This part keeps drips and puddle splash out of the battery bay of a greenhouse robot, from −20 to 50 °C; 60 are needed a year. It lies between a flat steel nose plate and a sheet-metal hatch. Measured from the robot's middle and the ground, the plate's battery opening is 176 mm wide and runs from 48 to 186 mm high, with 3 mm corners; the hatch's flat inner face is 208 mm wide and runs from 40 to 204 mm. Five standoffs of 7.1 mm diameter hold the hatch 3.5 mm off the plate: 96 mm either side at heights of 132 and 195 mm, and one in the middle at 195 mm. Two screws in the hatch's folded foot hold its lower edge. The hatch comes off at every battery change, and the seal must stay behind on the plate.

The gap is fixed at 3.5 mm, so the free thickness sets the squeeze. I take 5 mm of closed-cell EPDM sponge: it gives up 1.5 mm, or 30 %, and its closed cells don't soak up water.

One frame, cut whole from self-adhesive sheet, has no joints to leak and needs no mould. The adhesive keeps it on the nose plate when the hatch comes off.

Its outline follows the hatch's flat face, and its window the plate's opening, so the battery doesn't catch on it. That leaves 8 mm of sponge along the sill, 16 at the sides and 18 at the top.

The standoffs pass through holes of 7.5 mm, 0.2 mm clear all round, so the sponge isn't pinched or pushed aside. In the 16 mm sides each hole leaves 4.25 mm of sponge on either hand.

The part in OpenSCAD (millimetres):

```openscad
// Hatch gasket. A closed frame of sponge rubber round the nose's window, at its free thickness.

$fn = 96;

SIDES = [1, -1];
STANDOFF_HOLE = 7.1;  // M4
TUB_X = 104;
TUB_Z = 38;
HATCH_TOP = 204;
NOSE_WINDOW_X = 88;  // the battery's way out
NOSE_WINDOW_Z = [48, 186];
HATCH_GASKET_T = 5;
HATCH_SCREWS = concat([for (s = SIDES, z = [132, 195]) [s * 96, z]], [[0, 195]]);  // the standoffs: across from the robot's middle, and up from the ground
SHEET_T = 2;

module rounded_rectangle(x, low, high, radius) {
    offset(r = radius)
        offset(delta = -radius)
            translate([-x, low])
                square([2 * x, high - low]);
}

rotate([90, 0, 0])
    linear_extrude(height = HATCH_GASKET_T)
        difference() {
            rounded_rectangle(TUB_X, TUB_Z + SHEET_T, HATCH_TOP, 4);
            rounded_rectangle(NOSE_WINDOW_X, NOSE_WINDOW_Z[0], NOSE_WINDOW_Z[1], 3);
            for (p = HATCH_SCREWS)
                translate(p)
                    circle(r = STANDOFF_HOLE / 2 + 0.2);
        }
```
